Along the top of a steel robot beam lies a 6,000 mm gear rack, and this piece supports a 1,500 mm quarter of it, one of four that butt end to end. The rack is 29 mm high, and its underside must lie 26 mm above the beam. Measured forward from the rack's rear face, its M8 screws stand at 9 mm, every 125 mm and first 62.5 mm from the end; the pinion's teeth come back to 23 mm and dip 1 mm below the rack's underside. The drive pushes with up to 8.9 kN along the rack, 3.4 kN rearward and 3.2 kN up or down. The rack must lie straight over its full length; 400 pieces a year.

The seat has to give the rack a true floor and a true back, on a beam that welding will have bent a little. I use 31.75 mm square S355 bar, weld it on, and only then mill it together with its neighbours. The floor is cut at 26 mm, so 5.75 mm of stock is there to absorb distortion.

What remains of that height behind the rack is a shoulder 10 mm thick and 5.75 mm high. The 3.4 kN tooth force presses the rack against it, so the screws need not hold the rack sideways.

In front the floor ends 21.75 mm from the shoulder. That is 1.25 mm short of the pinion's teeth, which would otherwise cut into it. Twelve M8 threads go through the full 26 mm.

CAD program (FreeCAD, mm):

```python
"""Rack seat.
x runs along the rack from one end of the seat, y forward from the rack's pitch line (its rear face is at y = -26),
z up from the middle of the rack's height (the beam's top is at z = -40.5)."""

import math
import FreeCAD as App
import Part
from FreeCAD import Vector


def row(length, pitch):
    """Stations at a pitch, evenly inside a length."""
    count = math.ceil(length / pitch)
    return [(length - (count - 1) * pitch) / 2 + k * pitch for k in range(count)]


BEAM_UNDERSIDE = 1750
BEAM_H = 304.8
BEAM_TOP = BEAM_UNDERSIDE + BEAM_H
GUIDE_35_HEIGHT = 48
DATUM_H = 3  # the guide blocks are let this far into the carriage
RACK_W = 29
RACK_BACK = 26
RACK_HOLE = 9
RACK_HOLE_PITCH = 125
RACK_L = {"A1": 6000, "A2": 1000, "A3": 1250}


def rack_bolts(length):
    return [Vector(x, RACK_HOLE - RACK_BACK, -RACK_W / 2) for x in row(length, RACK_HOLE_PITCH)]


MESH_Z = -79.5  # middle of the pinion
ADJUSTER_T = 18
RACK_SEAT_L = RACK_L["A1"] / 4
RAIL_SEAT_H = 21
RACK_SEAT_BAR, RACK_SHOULDER = 31.75, 10
A1_RAIL_Z = BEAM_TOP + RAIL_SEAT_H
CARRIAGE_T = 36
CARRIAGE_TOP = A1_RAIL_Z + GUIDE_35_HEIGHT + CARRIAGE_T - DATUM_H
A1_RACK_Z = CARRIAGE_TOP + ADJUSTER_T + MESH_Z
RACK_SEAT_H = A1_RACK_Z - RACK_W / 2 - BEAM_TOP


def drill(shape, seats, d, depth):
    """Holes that go down from the seats."""
    return shape.cut([Part.makeCylinder(d / 2, depth, point, Vector(0, 0, -1)) for point in seats])


back, low = -RACK_BACK - RACK_SHOULDER, -RACK_W / 2 - RACK_SEAT_H
seat = Part.makeBox(RACK_SEAT_L, RACK_SEAT_BAR, RACK_SEAT_BAR, Vector(0, back, low))
seat = seat.cut(Part.makeBox(RACK_SEAT_L, RACK_BACK, RACK_W, Vector(0, -RACK_BACK, -RACK_W / 2)))
seat = drill(seat, rack_bolts(RACK_SEAT_L), 8, RACK_SEAT_H)

result = seat.removeSplitter()
Part.show(result)
```
